This is the lower face of the right-hand control flap on a 3.6 m flying-wing aircraft, 120 a year; with x from the centreline and y aft of the nose, the flap's bay runs from x 640 to 1370, its hinge line from y 694 to 987 and its trailing edge from y 786 to 1042, all straight. The wing's lower skin ends 0.75 mm ahead of the hinge line and rounds the bay's front corners to a radius of 3.5 mm, the hinge axis lies 1.5 mm above the skins' inner faces, and the flap swings 20 degrees each way under 0.6 N m of air load. A 3 mm control horn passes down through the face at x 903.5, from y 802 to 820, and the face is bonded to a foam core and five hinge leaves while continuing the wing's shallow curve.

The face must carry on the wing's curve, leave the flap free to swing and let the horn through. I form it from polycarbonate, 0.5 mm thick, and rout the outline. The foam behind it gives the stiffness, so the sheet can stay thin.

It runs from x 642.5 to 1367.5, which leaves 2.5 mm at each end of the bay. The front edge lies 0.75 mm behind the hinge line, so the seam is 1.5 mm wide fore and aft, and 1.4 mm square to the hinge line, which is swept 22 degrees. With the flap 20 degrees down, the outer corner, 2 mm below the axis, moves forward by 0.7 mm, and about 0.7 mm of gap remains. The inboard front corner needs more: the bay's corner is rounded, and with the flap down a sharp corner on the face would come within 0.1 mm of it, which paint or a hinge bonded slightly off can use up. So I round that corner of the face to a radius of 2 mm, and 0.7 mm remains there too. The face is 91 mm wide inboard and 54 mm outboard.

The horn's opening is a 3.4 mm notch, 0.2 mm clear on each side. It is open at the front edge and ends at y 821.7, so its round end lies behind the horn.

The model, in FreeCAD:

```python
"""Right elevon lower skin."""

import math
import FreeCAD as App
import Part
from FreeCAD import Vector

DEPTH_AT = (0.06, 0.25, 0.55, 0.85)  # shares of the chord at which a row gives its depths
ROWS = [  # inside of the skins: x; y and z of the leading and trailing edge; four depths below the chord; four heights above it
    (0, -32, 843, 0, -20, 36, 48, 47, 24, 39, 78, 92, 37),
    (30, -1, 840, 0, -20, 35, 47, 46, 24, 41, 77, 91, 37),
    (70, 42, 828, 1, -21, 31, 45, 42, 22, 40, 72, 88, 35),
    (130, 97, 801, 4, -21, 25, 38, 36, 19, 35, 65, 80, 31),
    (210, 150, 757, 7, -20, 19, 28, 28, 14, 29, 55, 66, 23),
    (300, 201, 736, 7, -18, 16, 21, 24, 10, 24, 45, 49, 14),
    (400, 256, 738, 6, -17, 14, 21, 22, 9, 21, 37, 33, 9),
    (500, 311, 749, 5, -16, 13, 21, 20, 9, 19, 33, 27, 7),
    (620, 376, 779, 4, -16, 12, 20, 19, 9, 17, 30, 24, 6),
    (1800, 1048, 1193, 4, 0, 3, 5, 4, 2, 5, 9, 7, 2),
]
SKIN = 0.5
WEB = 3
HINGE_SHARE = 0.77  # of the chord: hinge line
ELEVON_X = (640, 1370)
ELEVON_END_GAP = 2.5
HINGE_GAP = 0.75
CORNER_R = 2  # inboard front corner, which swings close to the bay's rounded one
LINK_X = 899
HORN_ROOT = (802, 820)
BALL_LINK_W = 6


def row_slopes():
    """Slopes of a fair curve through the rows: level on the centre line, straight from the last row but one."""
    steps = [b[0] - a[0] for a, b in zip(ROWS, ROWS[1:])]
    rates = [[(v - u) / h for u, v in zip(a, b)] for a, b, h in zip(ROWS, ROWS[1:], steps)]
    slopes = [[1] + [0] * 12, *rates[1:], rates[-1]]
    for _ in range(30):
        for k in range(1, len(ROWS) - 2):
            a, b = steps[k - 1], steps[k]
            slopes[k] = [(3 * (b * p + a * q) - b * s - a * t) / (2 * (a + b)) for p, q, s, t in zip(rates[k - 1], rates[k], slopes[k - 1], slopes[k + 1])]
    return slopes


ROW_SLOPES = row_slopes()


def row(x):
    """The row at any x, without its x."""
    k = min(sum(r[0] <= abs(x) for r in ROWS), len(ROWS) - 1)
    h = ROWS[k][0] - ROWS[k - 1][0]
    t = (abs(x) - ROWS[k - 1][0]) / h
    ends = zip(ROWS[k - 1], ROWS[k], ROW_SLOPES[k - 1], ROW_SLOPES[k])
    return [(1 + 2 * t) * (1 - t) ** 2 * a + t * (1 - t) ** 2 * h * p + t * t * (3 - 2 * t) * b + t * t * (t - 1) * h * q for a, b, p, q in ends][1:]


def chord_y(x, share):
    lead, trail = row(x)[:2]
    return lead + (trail - lead) * share


def profile(x, s):
    """y and z on the section at x; s is the root of the share of the chord."""
    lead, trail, z0, z1, *depths = row(x)
    u = s * s
    depth = sum(d * s * (1 - u) / (math.sqrt(a) * (1 - a)) * math.prod((u - b) / (a - b) for b in DEPTH_AT if b != a) for a, d in zip(DEPTH_AT, depths[:4]))
    return lead + (trail - lead) * u, z0 + (z1 - z0) * u - depth


def normal(x, s):
    (ya, za), (yb, zb), (yc, zc), (yd, zd) = profile(x - 0.05, s), profile(x + 0.05, s), profile(x, s - 1e-4), profile(x, s + 1e-4)
    n = ((yb - ya) * (zd - zc) - (zb - za) * (yd - yc), -0.1 * (zd - zc), 0.1 * (yd - yc))
    return [-v / math.hypot(*n) for v in n]


def s_at(x, y):
    lead, trail = row(x)[:2]
    return math.sqrt(min(max((y - lead) / (trail - lead), 1e-6), 1))


def height(x, y, out=0.0):
    s = s_at(x, y)
    return profile(x, s)[1] + (out / normal(x, s)[2] if out else 0)


def spaced(a, b, count):
    return [a + (b - a) * k / count for k in range(count + 1)]


def fair(points):
    curve = Part.BSplineCurve()
    curve.interpolate(Points=points, Parameters=spaced(0, 1, len(points) - 1))
    return curve.toShape()


def closed(inner, outer):
    """A wire through two curves, joined by straight lines."""
    return Part.Wire([
        fair(inner),
        Part.LineSegment(inner[-1], outer[0]).toShape(),
        fair(outer),
        Part.LineSegment(outer[-1], inner[0]).toShape(),
    ])


def chordwise(x, y0, y1, out, count=10):
    return [Vector(x, y, height(x, y, out)) for y in (chord_y(x, s * s) for s in spaced(s_at(x, y0), s_at(x, y1), count))]


def through(outline):
    """An outline seen from above, as a body that reaches through the whole aircraft."""
    return Part.Face(outline).translated(Vector(0, 0, -130)).extrude(Vector(0, 0, 260))


def slot(x, y0, y1, width):
    r = width / 2
    a, b = Vector(x - r, y0 + r, 0), Vector(x + r, y0 + r, 0)
    c, d = Vector(x + r, y1 - r, 0), Vector(x - r, y1 - r, 0)
    return Part.Wire([
        Part.Arc(a, Vector(x, y0, 0), b).toShape(),
        Part.LineSegment(b, c).toShape(),
        Part.Arc(c, Vector(x, y1, 0), d).toShape(),
        Part.LineSegment(d, a).toShape(),
    ])


ELEVON_SPAN = (ELEVON_X[0] + ELEVON_END_GAP, ELEVON_X[1] - ELEVON_END_GAP)
HORN_X = LINK_X + BALL_LINK_W / 2 + WEB / 2


def hinge_y(x):
    """The elevon's hinge line seen from above; it runs on straight to the wing's root."""
    a, b = (chord_y(end, HINGE_SHARE) for end in ELEVON_X)
    return a + (b - a) * (x - ELEVON_X[0]) / (ELEVON_X[1] - ELEVON_X[0])


def elevon_front(x):
    return hinge_y(x) + HINGE_GAP


def horn_slot():
    return through(slot(HORN_X, HORN_ROOT[0] - 10, HORN_ROOT[1] + 1.7, WEB + 0.4))


def front_corner():
    """What is routed off the inboard front corner to round it."""
    x = ELEVON_SPAN[0]
    y = elevon_front(x)
    # a hair outside the edges, so that the arc crosses them
    corner = Vector(x - 0.01, y - 0.01, 0)
    outline = through(Part.makePolygon([corner, Vector(x + 20, elevon_front(x + 20) - 0.01, 0), Vector(x - 0.01, y + 20, 0), corner]))
    upright = [e for e in outline.Edges if e.BoundBox.ZLength > 200]
    outline = outline.makeFillet(CORNER_R, [min(upright, key=lambda e: e.CenterOfMass.y)])
    return Part.makeCylinder(2 * CORNER_R, 260, Vector(x, y, -130)).cut(outline)


def elevon_loft():
    sections = [[chordwise(x, elevon_front(x), chord_y(x, 1), out) for out in (0, SKIN)] for x in ELEVON_SPAN]
    return Part.makeLoft([closed(inner, outer[::-1]) for inner, outer in sections], True, True)


def make_right_elevon_lower_skin():
    return elevon_loft().cut(horn_slot()).cut(front_corner()).removeSplitter()


result = make_right_elevon_lower_skin()
Part.show(result)
```
